Three equal pieces close round a 25 mm tube and carry a stool's three legs. Design one of them. The datum is the tube's axis, at the level of the leg pivots.

The pivots are 5 mm rivets, 28 mm from the axis and 120° apart. Each leg is a bar 4 mm thick and 14 mm wide, with a rounded end. One of its faces lies in the radial plane and its middle is 2 mm to one side. Every leg is held between the ends of two neighbouring pieces, and swings from 8° to 49.5° off the tube.

A ring fixed on the tube presses down 9.5 mm above the datum. At datum level the tube has a 10 mm hole midway between each pair of legs. Its wall is 1.3 mm, and a post slides inside. The collar must neither turn nor drop. Each leg pushes on its pivot with 460 N inward and 335 N upward. Indoor use, handled often. We need 60,000 a year.

Each piece is a strip of S355, 2.5 mm thick and 19 mm high, wrapped round a third of the tube with an ear at each end. The height puts its top edge under the ring. The ears run straight out beside the legs, set off centre to suit the bars, and the rivets that hold the legs also close the collar.

Half of a leg's 335 N upward push bends an ear by 168 × 14 = 2.4 N m, or about 16 MPa. The rounded ends leave 6.9 mm of metal round the 5.2 mm rivet holes.

A pressed dimple, 9.5 mm at its root, sits in the tube's hole and stops the collar turning or dropping. It is 1 mm deep, so it stays 0.3 mm short of the bore and the post slides past.

The open shape has no undercut, so it can be blanked, formed and pierced in press tools. The ear bends have an inside radius of 1.5 thicknesses. Chrome protects it.

CAD program (CadQuery, mm):

```python
"""Upper collar segment."""

import math

import cadquery as cq

LEGS = 3
UPPER_R = 28
LEG_T = 4
LEG_SHIFT = -LEG_T / 2
UPPER_H = 19
UPPER_T = 2.5
EAR_BEND = 1.5  # inner radius, in thicknesses
DIMPLE_D, DIMPLE_DEEP, DIMPLE_TAPER = 9, 1, 30
PEG_D = 9.5  # the dimple's inner side, at the tube
TUBE_D = 25
RIVET_HOLE = 5.2
UPPER_GRIP = LEG_T + 2 * UPPER_T


def ear_points(bore, shift, thick, reach, side, radius):
    """The ear's end, the bend's start and the bend's end, on the face that runs into the given radius."""
    angle = math.radians(side * 180 / LEGS)
    bend = EAR_BEND * thick
    gap = abs(shift) - side * shift  # from the leg's radial plane to the ear
    centre_r = bore / 2 + thick + bend
    across = gap + thick + bend
    along = math.sqrt(centre_r**2 - across**2)
    face = gap + radius - bore / 2

    def place(u, n):
        return (
            u * math.cos(angle) + side * n * math.sin(angle),
            u * math.sin(angle) - side * n * math.cos(angle),
        )

    scale = radius / centre_r
    return place(reach, face), place(along, face), place(along * scale, across * scale)


def formed_strip(bore, shift, thick, height, reach):
    """A third of a collar about +x, its two ears running straight out to reach, beside bars that lie off centre by shift."""
    inner, outer = bore / 2, bore / 2 + thick
    in_a, in_b = (ear_points(bore, shift, thick, reach, side, inner) for side in (-1, 1))
    out_a, out_b = (ear_points(bore, shift, thick, reach, side, outer) for side in (-1, 1))

    strip = (
        cq.Workplane("XY")
        .moveTo(*in_a[0])
        .lineTo(*in_a[1])
        .tangentArcPoint(in_a[2], relative=False)
        .threePointArc((inner, 0), in_b[2])
        .tangentArcPoint(in_b[1], relative=False)
        .lineTo(*in_b[0])
        .lineTo(*out_b[0])
        .lineTo(*out_b[1])
        .tangentArcPoint(out_b[2], relative=False)
        .threePointArc((outer, 0), out_a[2])
        .tangentArcPoint(out_a[1], relative=False)
        .lineTo(*out_a[0])
        .close()
        .extrude(height / 2, both=True)
    )

    def dimple(face_r, d):
        # the cone starts a little outside the face, to overlap it
        start_r = d / 2 + DIMPLE_DEEP * math.tan(math.radians(DIMPLE_TAPER))
        plane = cq.Plane(origin=(face_r + DIMPLE_DEEP, 0, 0), xDir=(0, 1, 0), normal=(-1, 0, 0))
        return (
            cq.Workplane(plane)
            .circle(start_r)
            .extrude(4 * DIMPLE_DEEP, taper=DIMPLE_TAPER)
            .cut(cq.Workplane("XY").cylinder(height, face_r - DIMPLE_DEEP))
        )

    return strip.union(dimple(inner, PEG_D)).cut(dimple(outer, DIMPLE_D))


bore = TUBE_D
shift = LEG_SHIFT
thick = UPPER_T
height = UPPER_H
pivot = UPPER_R

# waste around the ear's round end, and the rivet hole
ear_cut = (
    cq.Workplane("XZ", origin=(pivot, 0, 0))
    .moveTo(0, height / 2)
    .threePointArc((height / 2, 0), (0, -height / 2))
    .lineTo(0, -height)
    .lineTo(2 * height, -height)
    .lineTo(2 * height, height)
    .lineTo(0, height)
    .close()
    .extrude(UPPER_GRIP, both=True)
)
rivet = (
    cq.Workplane("XZ", origin=(pivot, 0, 0))
    .circle(RIVET_HOLE / 2)
    .extrude(UPPER_GRIP, both=True)
)

segment = formed_strip(bore, shift, thick, height, pivot + height)
for side in (-1, 1):
    for tool in (ear_cut, rivet):
        segment = segment.cut(tool.rotate((0, 0, 0), (0, 0, 1), side * 180 / LEGS))

result = segment
```
